- Carries the two ball studs at the elbow of a delta robot's arm.
- Datum: middle of the arm's eye.
- Arm: cast aluminium eye, 14 bore and 28 wide, with a 3 mm pin hole across its middle.
- Ball studs: M8, 12 long, one at each end on the bar's axis. Each has a 14 mm collar that seats 16 mm from its ball's centre. The balls stand 86 mm apart.
- Load: up to 450 N on a ball, square to the bar and reversing with every pick.
- Dry hall, above unpacked goods, so no rust and no flaking coat.
- Quantity: 360 a year.

The studs fix the length: 86 − 2 × 16 = 54 mm. The eye fixes the diameter. What remains is strength where the bar leaves the eye, 29 mm from the ball. There it is a 14 mm bar with an M8 thread inside, and 450 N × 29 mm over 238 mm³ gives 55 MPa, which is modest for stainless steel.

I choose 303 because it turns and taps easily and needs no coat above the goods. The bar is turned to 13.96 mm, so adhesive fills a thin gap in the eye, and a 3 mm cross hole takes a pin that holds if the bond fails.

Each end is faced and tapped 15 mm deep for the 12 mm stud. The two core holes stop short of each other and leave about 16 mm solid in the middle, where the pin passes.

The part in build123d (millimetres):

```python
"""Crossbar."""

import math
from build123d import *

PAIR = 86  # between the two balls of a pair
PITCH = {3: 0.5, 4: 0.7, 5: 0.8, 6: 1.0, 8: 1.25, 10: 1.5, 12: 1.5}
CORE = {3: 2.5, 4: 3.3, 5: 4.2, 6: 5.0, 8: 6.8, 10: 8.5, 12: 10.5}
CROSSBAR_D = 14
CROSSBAR_BOND, CROSSBAR_PIN = 0.04, (3, 20)  # the bright crossbar is bonded and pinned in the arm's eye
STUD_REACH = 16
BAR_HALF = PAIR / 2 - STUD_REACH
STUD_DEPTH = 15
DOWN = (Align.CENTER, Align.CENTER, Align.MAX)


def section(*points):
    """Half the section of a round piece, through (diameter, z); a third number chamfers that corner."""
    with BuildSketch(Plane.XZ) as sketch:
        Polygon(*[(p[0] / 2, p[1]) for p in points], align=None)
        for d, z, size in (p for p in points if len(p) == 3):
            chamfer(sketch.vertices().sort_by_distance((d / 2, z, 0))[0], size)
    return sketch.sketch


def turned(points):
    """A body of revolution through (radius, z)."""
    with BuildPart() as body:
        revolve(section(*[(2 * r, z) for r, z in points]), Axis.Z)
    return body.part


def on(z, points, facing=1):
    """Places on a level face that looks up (1) or down (-1)."""
    return Locations(*[Location((*p, z), (0 if facing > 0 else 180, 0, 0)) for p in points])


def bore(d, depth):
    """A flat-bottomed hole into the face at the current places."""
    Cylinder(d / 2, depth, align=DOWN, mode=Mode.SUBTRACT)


def drilled(d, depth):
    """A blind hole that ends in the drill's point."""
    add(turned([(0, 0), (d / 2, 0), (d / 2, -depth), (0, -depth - d / 2 * math.tan(math.radians(20)))]), mode=Mode.SUBTRACT)


def tapped(d, depth):
    """A blind thread, with its core hole two pitches deeper."""
    bore(d, depth)
    drilled(CORE[d], depth + 2 * PITCH[d])


def across(d, z, length=60):
    """A hole along x, right through."""
    with Locations(Location((0, 0, z), (0, 90, 0))):
        Cylinder(d / 2, length, mode=Mode.SUBTRACT)


d = CROSSBAR_D - CROSSBAR_BOND
with BuildPart() as bar:
    revolve(section((0, -BAR_HALF), (d, -BAR_HALF, 0.3), (d, BAR_HALF, 0.3), (0, BAR_HALF)), Axis.Z)
    for side in (-1, 1):
        with on(side * BAR_HALF, [(0, 0)], side):
            tapped(8, STUD_DEPTH)
    across(CROSSBAR_PIN[0], 0)

result = bar.part
```
